- Two of these form the walls of a trolley cabinet and carry its top.
- The cabinet stands on a floor plate of 340 x 456 mm, under a deck of the same size 1,251.6 mm higher.
- Deck and equipment weigh about 35 kg with a full load of cards. Their centre of mass lies 0.23 m from the cabinet's centre, square to a wide wall. The drive on top adds a torque of 20 N m.
- Each wall has a screwed cover, 256 x 1,156 mm on the narrow sides and 356 x 1,156 mm on the wide ones. Covers sit flush with 2 mm all round, centred across the wall and 632 mm above the floor plate. Each is screwed to four threaded tabs, separate pieces that are welded behind the corners of its opening and lap the sheet by 8 mm.
- Indoors, wiped daily, in view; white.
- 120 a year.

I make each piece one narrow and one wide wall in a single fold. Two identical pieces, one turned half round, close the cabinet. That means one drawing, one bend each, and only two upright seams to weld.

The sheet is 1.2 mm DC01, which folds cleanly and takes white powder coat. The openings are 260 x 1,160 and 360 x 1,160 mm, to give the covers their gap. They leave upright strips 40 mm wide on the narrow walls and 48 mm on the wide ones, joined at the folded corner into a stiff angle.

Round the whole cabinet, 352 mm of sheet remains beside the openings, about 426 mm². The 35 kg puts 0.8 MPa on it. The overhang and the drive's torque, 99 N m together, add about 1.5 MPa at the wide walls. The wide wall stops one sheet thickness short, so that the other piece's narrow wall can close over its end.

The model, in FreeCAD:

```python
"""Feeder skin."""

import math

import FreeCAD as App
import Part
from FreeCAD import Vector

SKIN = 1.21
T6 = 6.35
BEND = 1.25  # inside radius, in thicknesses
CAB_LOW = 120
FEED_D = 340
FEED_W = 456
DECK_Z = 1378
FEED_H = DECK_Z - T6 - CAB_LOW
NARROW_OPENING, WIDE_OPENING, FEED_PANEL_Z = (260, 1160), (360, 1160), 752


def folded(w, length, t, bend=BEND):
    """The section of a sheet folded square, along the left side and the front."""
    left, right = -w / 2, w / 2
    front, back = -length / 2, length / 2 - t
    inside = bend * t
    outside = (bend + 1) * t
    cx, cy = left + outside, front + outside
    k = math.sqrt(0.5)

    a = Vector(left, back, 0)
    b = Vector(left, cy, 0)
    c = Vector(cx, front, 0)
    d = Vector(right, front, 0)
    e = Vector(right, front + t, 0)
    f = Vector(cx, front + t, 0)
    g = Vector(left + t, cy, 0)
    i = Vector(left + t, back, 0)
    edges = [
        Part.LineSegment(a, b).toShape(),
        Part.Arc(b, Vector(cx - outside * k, cy - outside * k, 0), c).toShape(),
        Part.LineSegment(c, d).toShape(),
        Part.LineSegment(d, e).toShape(),
        Part.LineSegment(e, f).toShape(),
        Part.Arc(f, Vector(cx - inside * k, cy - inside * k, 0), g).toShape(),
        Part.LineSegment(g, i).toShape(),
        Part.LineSegment(i, a).toShape(),
    ]
    return Part.Face(Part.Wire(edges))


def window(box, depth, r=2):
    """A box with its four edges through the sheet rounded."""
    return box.makeFillet(r, [e for e in box.Edges if abs(e.Length - depth) < 1e-6])


w = FEED_D
length = FEED_W
h = FEED_H
z = FEED_PANEL_Z - CAB_LOW
end_opening = NARROW_OPENING
side_opening = WIDE_OPENING
side_y = 0

part = folded(w, length, SKIN).extrude(Vector(0, 0, h))

# The cutters stand out by one thickness on both sides of the sheet
depth = 3 * SKIN
across, up = end_opening
end_box = Part.makeBox(across, depth, up, Vector(-across / 2, -length / 2 - SKIN, z - up / 2))
part = part.cut(window(end_box, depth))

across, up = side_opening
side_box = Part.makeBox(depth, across, up, Vector(-w / 2 - SKIN, side_y - across / 2, z - up / 2))
part = part.cut(window(side_box, depth))

result = part
Part.show(result)
```
